On this quadcopter a fixed mast passes up through the hollow motor shaft and is tied to a strut above the propeller. A removable piece fills the gap between them. With it out, the propeller can be lifted off and taken away sideways.

What it must do, with heights from the top of the mast:
- Fill the space from 0 to 15, where the strut fitting's flat underside begins.
- Let an M3 x 25 screw pass from the fitting into the mast, and carry its clamping force of about 1 kN.
- Stand on the mast, which is 7 mm across with a 0.3 mm chamfer and an M3 thread in its end.
- Keep clear of a turning plate with a 10.3 mm hole, whose top is at height 0.
- Keep mast and fitting square to each other.
- Stand frequent removal outdoors.

240 are made a year.

The turning plate limits the diameter. At 8 mm the sleeve clears its 10.3 mm hole by 1.15 mm all round, and it still covers the whole end of the mast.

It is a plain tube, 15 mm long with a 3.2 mm bore for the screw. The contact ring on the mast lies between 3.2 and 6.4 mm, about 24 mm², so 1 kN presses it with 41 MPa. I choose 7075-T6 so that the faces do not dent when the sleeve is taken out and put back many times.

It is turned from bar: faced, drilled and parted off. The second end is then faced parallel to the first, because a wedge here would bend the mast as the screw pulls tight. Both ends have the same 0.3 mm chamfer, so it fits either way up.

The model, in CadQuery:

```python
"""Mast sleeve."""

import cadquery as cq

LEAD_IN = 0.3
SLEEVE_D, SLEEVE_BORE, SLEEVE_L = 8, 3.2, 15

result = (
    cq.Workplane("XY")
    .circle(SLEEVE_D / 2)
    .circle(SLEEVE_BORE / 2)
    .extrude(SLEEVE_L)
    .edges(cq.selectors.RadiusNthSelector(-1))
    .chamfer(LEAD_IN)
)
```
